- Distributes one pole of a drone's battery current to four motor controllers.
- Datum: the bar's middle; all positions lie along its centre line.
- Supply: an M8 terminal at 14 mm, screwed to the bar before the resin is poured.
- Outlets: sockets held by M5 screws at ±36 and ±72 mm.
- Supports: insulating posts with M4 screws at ±85 mm.
- The other pole's bar lies parallel, 22 mm away between centre lines. At least 5 mm must stay between them.
- Current for each outlet: about 65 A in hover at 108 kg, 145 A for short peaks.
- The bar is buried in potting resin, which slows its cooling.
- Room lengthways: 189 mm.
- 800 a year.

With the supply between the two pairs of outlets, no section carries more than two controllers: 130 A in hover and 290 A at peak.

A copper bar of 16 x 3 mm has 48 mm². That is 2.7 A/mm² in hover and 6.0 at peak, modest enough for a bar in resin. Apart from the supply hole, which the terminal bridges, the tightest place is the first outlet's 5.5 mm hole, where 31.5 mm² is left: 4.1 A/mm² in hover, over a few millimetres.

A width of 16 mm leaves 6 mm to the other pole. The length of 186 mm leaves 5.75 mm of metal beyond each support screw's hole and fits the room.

The bar is flat, so it is laser cut with all seven holes in one pass. Tin plating keeps the bolted joints from oxidising. The supply hole is off centre, but the other six are symmetrical, so a bar turned end for end still fits its posts and sockets. The terminal goes with it, and ends up 28 mm from where the battery's lead needs it. Once the resin is poured this can't be put right, so the terminal's place must be checked before.

CAD program (FreeCAD, mm):

```python
"""Busbar."""

import FreeCAD as App
import Part
from FreeCAD import Vector

CLEAR = {3: 3.4, 4: 4.5, 5: 5.5, 6: 6.6, 8: 9}
STUD_X = 14
BUSBAR_T = 3
BUSBAR_W = 16
OUTLETS = (-72, -36, 36, 72)
BUSBAR_POST_X = 85

BUSBAR_HALF = BUSBAR_POST_X + 8

bar = Part.makeBox(2 * BUSBAR_HALF, BUSBAR_W, BUSBAR_T, Vector(-BUSBAR_HALF, -BUSBAR_W / 2, 0))
bar = bar.makeFillet(2, [e for e in bar.Edges if e.BoundBox.ZLength > BUSBAR_T / 2])

holes = []
for d, places in ((8.4, [STUD_X]), (CLEAR[5], OUTLETS), (CLEAR[4], (-BUSBAR_POST_X, BUSBAR_POST_X))):
    holes += [Part.makeCylinder(d / 2, BUSBAR_T + 1, Vector(x, 0, -0.5)) for x in places]

result = bar.cut(holes)
Part.show(result)
```
